An 80 mm square steel tube with 12 mm corner radii slides by hand out of a lifter's beam. Rollers carry its weight. At the mouth we need something that steadies it sideways and wipes off workshop dust, without touching it above or below.

Datum: tube axis.

- It mounts on the face of a steel frame, 120 mm square and 10 mm thick, with an 83.4 mm opening and M5 threads at ±52, ±52.
- A sliding saddle, 90 mm square outside with a 3.5 mm wall, stops against its outer face. The saddle's end sits 5 mm from the frame.
- Up and down, the tube can shift by about 1 mm under load.

The tube is zinc coated and runs dry. Make 120 a year.

A flat plate 5 mm thick fills the space between frame and saddle. Acetal slides dry on zinc without scratching it, and laser cutting needs no tool for 120 a year.

The opening is 81.9 mm wide and 84 mm high, drawn for a tube of 80.9 mm. That leaves 0.5 mm on each side, close enough to guide, and 1.55 mm above and below, so that the tube's shift under load never reaches the plastic. The 9 mm corner radii are smaller than the tube's 12 mm, so the corners stay clear.

A cold-formed 80 mm tube may be 80.8 mm wide to EN 10219, and its zinc adds about 0.1 mm. An 81 mm opening would leave it only 0.1 mm of side play in all, which the cutting tolerance can use up, and the tube would bind. The tube may be as much over in height, and an opening 83 mm high would leave 2.1 mm above and below together. If the tube then sat off centre, its 1 mm shift could reach the plastic. At 84 mm the plate's opening is higher than the frame's 83.4 mm, so a tube that sits off centre meets the steel first.

A narrower batch would be loose in 81.9 mm: an 80 mm tube would have 0.95 mm on each side. So each batch's largest tube is measured over its zinc and entered in the program as TUBE, and the opening comes out 1 mm wider. Laser cutting needs no new tool for that.

The plate alone doesn't wipe: dust finer than the 0.5 mm gap passes. So a strip of soft felt, 2 mm thick, 10 mm wide and 50 mm long, is glued to each side of the frame's opening, behind the plate. The gap there is 1.25 mm beside an 80.9 mm tube, and 0.75 to 1.75 mm as the tube moves sideways, so the felt stays in touch. Beside an 80 mm tube, with the plate cut to suit, the gap is 1.7 mm, and 1.2 to 2.2 mm as it moves, so that batch takes 2.5 mm felt. The narrowest tube, 79.3 mm over its zinc, leaves up to 2.55 mm and takes 3 mm felt.

The plate is 110 mm square, with an 8 mm radius ear round each screw. Countersunk M5 screws pull it central on the threaded holes, which matters with only 0.5 mm of side play. The stopping saddle presses the plate against the steel frame behind it, so the acetal is squeezed and not bent.

The model, in CadQuery:

```python
"""Mouth guide. Its sides guide the tube; top and bottom stand clear and carry nothing."""

import cadquery as cq

GUIDE_FLANGE = 5
TUBE = 80.9  # the batch's largest tube, measured over its zinc; drawn for the widest that EN 10219 allows
GUIDE_OPENING = (TUBE + 1, 84, 9)  # width, height, radius; felt in the frame behind does the wiping
GUIDE_HOLE, GUIDE_SINK = 5.5, 11.4
MOUTH_W, MOUTH_EAR, MOUTH_EAR_R = 110, 52, 8


def mouth_plate(thickness):
    ears = (
        cq.Workplane("XY")
        .rarray(2 * MOUTH_EAR, 2 * MOUTH_EAR, 2, 2)
        .circle(MOUTH_EAR_R)
        .extrude(thickness)
    )
    return cq.Workplane("XY").rect(MOUTH_W, MOUTH_W).extrude(thickness).union(ears)


width, height, radius = GUIDE_OPENING
opening = cq.Workplane("XY").rect(width, height).extrude(GUIDE_FLANGE).edges("|Z").fillet(radius)

guide = (
    mouth_plate(GUIDE_FLANGE)
    .cut(opening)
    .faces(">Z")
    .workplane(origin=(0, 0, GUIDE_FLANGE))
    .rarray(2 * MOUTH_EAR, 2 * MOUTH_EAR, 2, 2)
    .cskHole(GUIDE_HOLE, GUIDE_SINK, 90)
)

result = guide
```
